Two of these, one at each side, carry a 4 kg battery pack of printed nylon as it slides into a running robot from the front. The pack's flat underside runs 8 mm above an 8 mm aluminium deck, from 92 mm ahead of the deck's middle to 76 mm behind it. Two ribs hang 3 mm below the pack, their outer faces 53.6 mm from the centre line, and must be guided sideways; the next obstacle is a sheet flange that begins 88 mm out, but from 84 mm ahead of the deck's middle forward, a corner strip 7 mm high begins 62 mm out. The pack is changed after every run, in dust and without grease, and the year's need is 40.

The pack slides dry and often, so the rail is acetal, which runs well on nylon without grease and doesn't wear it as a metal edge would. Its section is a plain rectangle, so it is sawn to size and drilled.

The height is the 8 mm between deck and pack. The inner side stands 54 mm from the centre line, which leaves each rib 0.4 mm of play. A width of 12 mm gives the pack a broad track and room for screw heads, and ends 22 mm short of the flange. At 150 mm long, it supports nearly the whole pack, and its front end, 80 mm ahead of the deck's middle, stops 4 mm short of the corner strip.

Two M3 screws, 100 mm apart, go into threads in the deck. Their heads are 3 mm high and sit in 4 mm counterbores, so the pack can't catch on them.

CAD program (CadQuery, mm):

```python
"""Battery rail. x = 0 is the rail's own middle, 60 mm from the robot's centre line; y = 0 is the deck's middle, with the front toward -y; z = 0 is the deck's top."""

import cadquery as cq

CLEARANCE = 3.4
HEAD = 5.5
PACK_Z = (8, 120)
RAIL_WIDTH = 12
RAIL_SCREWS = [(0, y) for y in (-60, 40)]


def make_battery_rail():
    return (
        cq.Workplane("XY")
        .moveTo(0, (70 - 80) / 2)
        .rect(RAIL_WIDTH, 70 + 80)
        .extrude(PACK_Z[0])
        .faces(">Z")
        .workplane(origin=(0, 0, PACK_Z[0]))
        .pushPoints(RAIL_SCREWS)
        .cboreHole(CLEARANCE, HEAD + 0.6, PACK_Z[0] - 4)
    )


result = make_battery_rail()
```
